**Rolling element for a tapered wheel bearing**

Distances are from the apex, the point on the bearing's axis where all rolling lines meet.

- 21 to a bearing, 10.5 million a year.
- Runs between an inner raceway at 11.7° and an outer one at 15° to the bearing's axis.
- The inner raceway is ground from 94.95 to 104.04 mm, with a groove beyond each end.
- A rib at 104.8 mm stops the large end. Its face is square to a line at 12.1°, and usable from 21.9 to 22.8 mm off the bearing's axis.
- A second rib, at 94.05 mm, faces the small end.
- The cage pocket runs from 94.15 to 104.95 mm.
- Worst load: 8.6 kN across the roller, with 0.5 kN pushing it against the rib, where it slides.
- Grease, -30 to +100 °C.

Half the difference between the raceways gives the flank's taper, 1.65° a side. A length of 10.5 mm, starting at 94.3 mm, leaves about 0.27 mm to the small rib.

Over ten million a year calls for cold heading from wire, and the taper lets the blank leave the die. The steel is 100Cr6, hardened to 61 HRC, then ground on flank and large end. Edges are rounded to 0.4 mm, since a headed blank doesn't fill its corners.

The roller overhangs the inner raceway at both ends, so a straight flank would press hard on the raceway's edges. Only the middle 4.5 mm is straight; the last 3 mm at each end falls away by 0.03 mm in an arc.

The large end is a sphere of 90 mm radius. It meets the leaning rib 2 mm off the roller's own axis, between the 2.4 mm wide dimple and the rounded edge, and leaves a wedge there for oil.

CAD program (FreeCAD, mm):

```python
"""Roller. z runs along its own axis, from 0 at the small end, 94.3 mm from the apex, to the large end."""

import math
import FreeCAD as App
import Part
from FreeCAD import Vector

CUP_ANGLE = 15
CONE_ANGLE = 11.7
TAPER = (CUP_ANGLE - CONE_ANGLE) / 2
ROLLER_START = 94.3  # from the apex to the small end
ROLLER_LENGTH = 10.5
ROLLER_EDGE = 0.4
CROWN, CROWN_LENGTH = 0.03, 3  # the flank falls away in an arc at each end, which unloads the raceway's edges
END_RADIUS = 90  # the large end is a sphere
DIMPLE_R, DIMPLE_DEPTH = 2.5, 0.3  # in the large end


def roller_radius(z):
    return (ROLLER_START + z) * math.tan(math.radians(TAPER))


def crown_circle(start, end):
    """Centre and radius of the arc that leaves the flank tangentially at start and passes through end."""
    chord = end - start
    radius = chord.dot(chord) / (2 * chord.dot(inward))
    return start + inward * radius, radius


def meet(c1, r1, c2, r2):
    """The point where two circles in the XZ plane cross, to the right of the line from c1 to c2."""
    line = c2 - c1
    length = line.Length
    line.normalize()
    a = (r1**2 - r2**2 + length**2) / (2 * length)
    return c1 + line * a + Vector(line.z, 0, -line.x) * math.sqrt(r1**2 - a**2)


def toward(centre, point, radius):
    """The point of a circle that lies in the direction of another point."""
    return centre + (point - centre).normalize() * radius


def arc(start, end, centre):
    middle = toward(centre, (start + end) * 0.5, (start - centre).Length)
    return Part.Arc(start, middle, end).toShape()


small, large = [Vector(roller_radius(z) - CROWN, 0, z) for z in (0, ROLLER_LENGTH)]
flank = [Vector(roller_radius(z), 0, z) for z in (CROWN_LENGTH, ROLLER_LENGTH - CROWN_LENGTH)]
along = flank[1] - flank[0]
inward = Vector(-along.z, 0, along.x).normalize()
bottom, top = Vector(0, 0, 0), Vector(0, 0, ROLLER_LENGTH - DIMPLE_DEPTH)

small_crown, small_crown_r = crown_circle(flank[0], small)
large_crown, large_crown_r = crown_circle(flank[1], large)
end_centre = Vector(0, 0, ROLLER_LENGTH - END_RADIUS)
dimple_centre = Vector(0, 0, ROLLER_LENGTH - DIMPLE_DEPTH + DIMPLE_R)
rim = meet(end_centre, END_RADIUS, dimple_centre, DIMPLE_R)

# centres of the rounded edges
reach = math.sqrt((small_crown_r - ROLLER_EDGE) ** 2 - (ROLLER_EDGE - small_crown.z) ** 2)
small_edge = Vector(small_crown.x + reach, 0, ROLLER_EDGE)
large_edge = meet(end_centre, END_RADIUS - ROLLER_EDGE, large_crown, large_crown_r - ROLLER_EDGE)

# where they run into the ends and the crowned flank
small_in = Vector(small_edge.x, 0, 0)
small_out = toward(small_crown, small_edge, small_crown_r)
large_out = toward(large_crown, large_edge, large_crown_r)
large_in = toward(end_centre, large_edge, END_RADIUS)

outline = Part.Wire(
    [
        Part.LineSegment(bottom, small_in).toShape(),
        arc(small_in, small_out, small_edge),
        arc(small_out, flank[0], small_crown),
        Part.LineSegment(flank[0], flank[1]).toShape(),
        arc(flank[1], large_out, large_crown),
        arc(large_out, large_in, large_edge),
        arc(large_in, rim, end_centre),
        arc(rim, top, dimple_centre),
        Part.LineSegment(top, bottom).toShape(),
    ]
)

result = Part.Face(outline).revolve(Vector(0, 0, 0), Vector(0, 0, 1), 360)
Part.show(result)
```
